- Clamps a pair of angular contact bearings in an electric cylinder, and so preloads them.
- Datum: the end face of the bearing housing, on the screw's axis.
- The bearings' outer rings, 17 mm in diameter, stand 0.5 mm proud of the datum. The inner rings turn and must stay free, as must the 8 mm ball screw.
- The housing has four M3 threads on a 25 mm circle, at 45 degrees.
- From 0.5 mm up it lies in an eight-sided bore, 32 mm across flats, with corners cut by 8 mm.
- A rubber buffer, 30 mm across and 8 mm thick, is glued on top and needs a flat face. It is notched over the four screws; at the end of the stroke the ball nut's own screw heads, 3 mm high, enter these notches.
- Pull on the screw: up to 700 N away from the housing.
- 180 a year.

The plate has to press on the outer rings and nothing else. A 14 mm hole leaves a 1.5 mm wide band on the 17 mm ring and clears the inner ring and the screw. Because the bearings stand 0.5 mm proud, the plate touches them first and never reaches the housing, so the four screws clamp the rings and with that preload the pair.

The outline follows the bore: eight-sided, 31.4 mm across flats, with at least 0.3 mm of room all round. That shape leaves metal outside the screw heads at 45 degrees. The holes are countersunk, so the heads lie flush in the buffer's notches, and the buffer can give 5 mm before the nut's screw heads reach the plate.

The 700 N pull puts 175 N on each M3 screw. The screws sit only about 5 mm outside the ring's contact, so 3 mm of S235 is stiff enough and still leaves depth for the countersinks. The blank is laser cut, its holes are drilled in a jig, and it is tumbled and zinc plated.

The model, in build123d:

```python
"""Retainer. Its underside lies on z = 0, which is 0.5 mm above the housing's end face."""

import math
from typing import NamedTuple
from build123d import *

DOWN = (0, 0, -1)
LOW = (Align.CENTER, Align.CENTER, Align.MIN)
CLEAR = {3: 3.4, 4: 4.5, 5: 5.5, 6: 6.6, 8: 9, 10: 11}  # ISO 273 medium
BORE = 32
BORE_CORNER = 8
RETAINER_T = 3
RETAINER_HOLE = 14
RETAINER_PCD = 25


class Bore(NamedTuple):
    """A drilled hole: its mouth, its way in, its diameter and full depth; a thread and its length; a countersink; whether it is reamed."""
    at: tuple
    way: tuple
    d: float
    depth: float
    tap: float = 0
    thread: float = 0
    sink: float = 0
    ream: bool = False


def sunk(at, way, m, wall):
    """For an ISO 10642 screw."""
    return Bore(at, way, CLEAR[m], wall + 1, sink=round(2.24 * m, 1))


def drill(holes):
    for hole in holes:
        with Locations(Plane(hole.at, z_dir=hole.way)):
            Cylinder(hole.d / 2, hole.depth, align=LOW, mode=Mode.SUBTRACT)
            with Locations((0, 0, hole.depth)):
                Cone(hole.d / 2, 0, 0.3 * hole.d, align=LOW, mode=Mode.SUBTRACT)
            if hole.tap:
                Cylinder(hole.tap / 2, hole.thread, align=LOW, mode=Mode.SUBTRACT)
            if hole.sink:
                Cone(hole.sink / 2, 0, hole.sink / 2, align=LOW, mode=Mode.SUBTRACT)


def pierce(points, d):
    """Round holes in the sketch that is open."""
    with Locations(*points):
        Circle(d / 2, mode=Mode.SUBTRACT)


def ring(pcd, count, start=0):
    return [(pcd / 2 * math.cos(a), pcd / 2 * math.sin(a)) for a in (math.radians(start + 360 * k / count) for k in range(count))]


def octagon(across, corner):
    a, b = across / 2, across / 2 - corner
    return [(a, -b), (a, b), (b, a), (-b, a), (-a, b), (-a, -b), (-b, -a), (b, -a)]


RETAINER_SCREWS = ring(RETAINER_PCD, 4, 45)
RETAINER_HOLES = [sunk((x, y, RETAINER_T), DOWN, 3, RETAINER_T) for x, y in RETAINER_SCREWS]

with BuildPart() as retainer:
    with BuildSketch():
        Polygon(*octagon(BORE - 0.6, BORE_CORNER), align=None)
        pierce([(0, 0)], RETAINER_HOLE)
    extrude(amount=RETAINER_T)
    drill(RETAINER_HOLES)

result = retainer.part
```
